This bolt holds the whole drilling head of a construction toy together: a bracket, an angle piece and a gear frame.

- The three walls make a stack of 8.3 mm, with round 8.3 mm holes.
- The nut below is 5.4 mm high, with an 8 mm thread of 2.5 mm pitch. It sits inside the frame, where a spanner can't swing, so a child holds it and drives the bolt from above.
- The head lies between two other nuts, 14 mm apart.
- Tools in the box: an 8 mm hexagon key and an 11 mm spanner.
- Worst pull: 36 N, from a hand at the crank prying the head off its bracket.
- The toy must be light. 20,000 a year.

Only the key can reach down between the two nuts, so the head has a hexagon socket, 8.1 mm across flats and 3.8 mm deep. Outside it is 10.9 mm across flats, for the spanner in other builds. That is 12.6 mm over the corners and fits the 14 mm gap.

Stack and nut take 13.7 mm, so the shank is 15 mm long, threaded over the last 6 mm. That starts just inside the nut and leaves about a millimetre showing.

The bolt is moulded in ABS with its thread. Two flats, 6 mm apart, let the mould halves part without unscrewing. A 3.2 mm hollow keeps the walls even and saves weight. At the thread's root some 22 mm² remain, so 36 N gives 1.6 MPa.

The model, in FreeCAD:

```python
"""Long bolt."""

import FreeCAD as App
import Part
from FreeCAD import Vector
import math

DRAFT = 0.6
SLOPE = math.tan(math.radians(DRAFT))
HOLE_LEAD = 0.3
THREAD, THREAD_PITCH = 8, 2.5
THREAD_CREST = 7.9
THREAD_ROOT = 6.2
CREST_W, FLANK = 0.7, 30
FLATS = 6
NECK, CORE_D = 3, 3.2  # round shank under a head, and the hollow in it
BOLT_AF, BOLT_H = 10.9, 5.5  # takes an ISO 691 spanner of 11
SOCKET_AF, SOCKET_DEEP = 8.1, 3.8  # at its floor; takes an ISO 2936 key of 8
LONG_BOLT_L = 15
THREAD_L = 6

Z = Vector(0, 0, 1)


def outline_wire(points):
    """A closed wire in the XZ plane from (x, z) corners."""
    corners = [Vector(x, 0, z) for x, z in points]
    return Part.makePolygon(corners + corners[:1])


def turned(*outline):
    """A body of revolution about Z from (radius, z) corners."""
    return Part.Face(outline_wire(outline)).revolve(Vector(0, 0, 0), Z, 360)


def core_pin(mouth, end, diameter=CORE_D):
    """The drafted hollow that keeps a shank's wall even."""
    return turned((0, mouth), (diameter / 2, mouth), (diameter / 2 - abs(end - mouth) * SLOPE, end), (0, end))


def ridge(crest, foot, angle):
    """So many degrees of right-hand thread between two diameters; its middle lies on +x."""
    w = CREST_W / 2 + abs(foot - crest) / 2 * math.tan(math.radians(FLANK))
    path = Part.Wire(Part.makeHelix(THREAD_PITCH, THREAD_PITCH * angle / 360, THREAD / 2).Edges)
    profile = outline_wire([(crest / 2, -CREST_W / 2), (crest / 2, CREST_W / 2), (foot / 2, w), (foot / 2, -w)])
    body = path.makePipeShell([profile], True, True)
    place = App.Placement(Vector(0, 0, -THREAD_PITCH * angle / 720), App.Rotation(Z, -angle / 2))
    return body.transformed(place.toMatrix())


def shank(length, neck=NECK):
    """Round under the head at z = 0, then flatted at both sides of x, and threaded at its end."""
    r, root, plain = THREAD / 2, THREAD_ROOT / 2, length - THREAD_L
    arc = ridge(THREAD_CREST, THREAD_ROOT - 0.1, 172)  # from flat to flat
    quarters = [k for k in range(1, 100, 2) if plain < k * THREAD_PITCH / 4 < length]
    body = turned((0, 0), (0, -length), (root, -length), (root, -plain), (r, r - root - plain), (r, 0))
    arcs = []
    for k in quarters:
        place = App.Placement(Vector(0, 0, -k * THREAD_PITCH / 4), App.Rotation(Z, -90 * k))
        arcs.append(arc.transformed(place.toMatrix()))
    body = body.multiFuse(arcs)
    body = body.common(
        turned((0, 0), (0, -length), (root - 0.1, -length), (r + 0.1, r - root + 0.2 - length), (r + 0.1, 0))
    )
    for x in (FLATS / 2, -FLATS / 2 - THREAD):
        body = body.cut(Part.makeBox(THREAD, 2 * THREAD, length, Vector(x, -THREAD, -neck - length)))
    return body


def hexagon(af, z):
    """A hexagon wire at height z, with flats at both sides of x."""
    radius = af / 2 / math.cos(math.radians(30))
    angles = [math.radians(30 + 60 * k) for k in range(6)]
    corners = [Vector(radius * math.cos(a), radius * math.sin(a), z) for a in angles]
    return Part.makePolygon(corners + corners[:1])


length = LONG_BOLT_L

# drafted head and socket, each with its chamfer at the top
lead_z = BOLT_H - HOLE_LEAD
head = Part.makeLoft([
    hexagon(BOLT_AF, 0),
    hexagon(BOLT_AF - 2 * lead_z * SLOPE, lead_z),
    hexagon(BOLT_AF - 2 * BOLT_H * SLOPE - 2 * HOLE_LEAD, BOLT_H),
], True, True)
socket = Part.makeLoft([
    hexagon(SOCKET_AF, BOLT_H - SOCKET_DEEP),
    hexagon(SOCKET_AF + 2 * (SOCKET_DEEP - HOLE_LEAD) * SLOPE, lead_z),
    hexagon(SOCKET_AF + 2 * SOCKET_DEEP * SLOPE + 2 * HOLE_LEAD, BOLT_H),
], True, True)

part = head.cut(socket)
part = part.fuse(shank(length)).removeSplitter()
part = part.cut(core_pin(-length, BOLT_H))

result = part
Part.show(result)
```
